A welding turntable has a 90 mm hole through the middle of its steel table, through which the brushes below are inspected with a mirror, and this lid shuts it against slag and spatter. It drops into a seat 140 mm across and 10 mm deep around that hole, must finish level with the table, and is held by four M6 screws on a 116 mm circle, the first at 30 degrees from the table's reference line. The saddles under the work bridge it, so it carries a person's weight at most, about 1 kN; it has to come out again with nothing to grip at its edge, and 60 are needed a year.

The lid has to lie flush and come out of a close seat. It is a laser-cut disc of S235, turned on both faces to 10 mm so that it matches the seat's depth, then drilled in a jig. Its diameter is 139.7 mm, which leaves 0.15 mm all round: enough to drop in, too little for slag of any size. Both edges have a 0.5 mm chamfer.

The four screws are countersunk, so that no head stands above the table. Their 116 mm circle lies near the middle of the land between the 90 mm hole and the 140 mm wall.

Once seated, the lid offers no edge to a finger or a lever. Three M4 holes on a 26 mm circle take screws to pull it out. They go right through, and left open they would let in grit and beads up to about 3 mm across. Each hole is therefore plugged with an M4 x 8 grub screw, set just below the face and taken out only to pull the lid. The grub screw has nothing to tighten against, so a drop of low-strength thread lock, renewed each time, keeps it from working loose.

The model, in FreeCAD:

```python
"""Centre cover."""

import math
import FreeCAD as App
import Part
from FreeCAD import Vector

EDGE = 0.5
COVER_D = 140
COVER_T = 10
COVER_CIRCLE = 116
COVER_ANGLE = 30
COVER_PLAY, COVER_LIFT_CIRCLE = 0.3, 26
CLEARANCE = {4: 4.5, 6: 6.6, 8: 9, 10: 12, 12: 13.5, 16: 17.5}
SUNK_HEAD = 2.24


def polar(radius, angle):
    return radius * math.cos(math.radians(angle)), radius * math.sin(math.radians(angle))


def bolt_circle(diameter, count, start=0):
    return [polar(diameter / 2, start + k * 360 / count) for k in range(count)]


COVER_HOLES = bolt_circle(COVER_CIRCLE, 4, COVER_ANGLE)
COVER_LIFT_HOLES = bolt_circle(COVER_LIFT_CIRCLE, 3, COVER_ANGLE + 180)

piece = Part.makeCylinder((COVER_D - COVER_PLAY) / 2, COVER_T)
piece = piece.makeChamfer(EDGE, [e for e in piece.Edges if isinstance(e.Curve, Part.Circle)])

for x, y in COVER_LIFT_HOLES:  # M4, to draw the cover out of its seat; plugged with M4 x 8 grub screws
    piece = piece.cut(Part.makeCylinder(2, COVER_T, Vector(x, y, 0)))

sink_radius = SUNK_HEAD * 3
for x, y in COVER_HOLES:
    piece = piece.cut(Part.makeCylinder(CLEARANCE[6] / 2, COVER_T, Vector(x, y, 0)))
    # 90 degree countersink: as deep as its radius
    piece = piece.cut(Part.makeCone(sink_radius, 0, sink_radius, Vector(x, y, COVER_T), Vector(0, 0, -1)))

result = piece
Part.show(result)
```
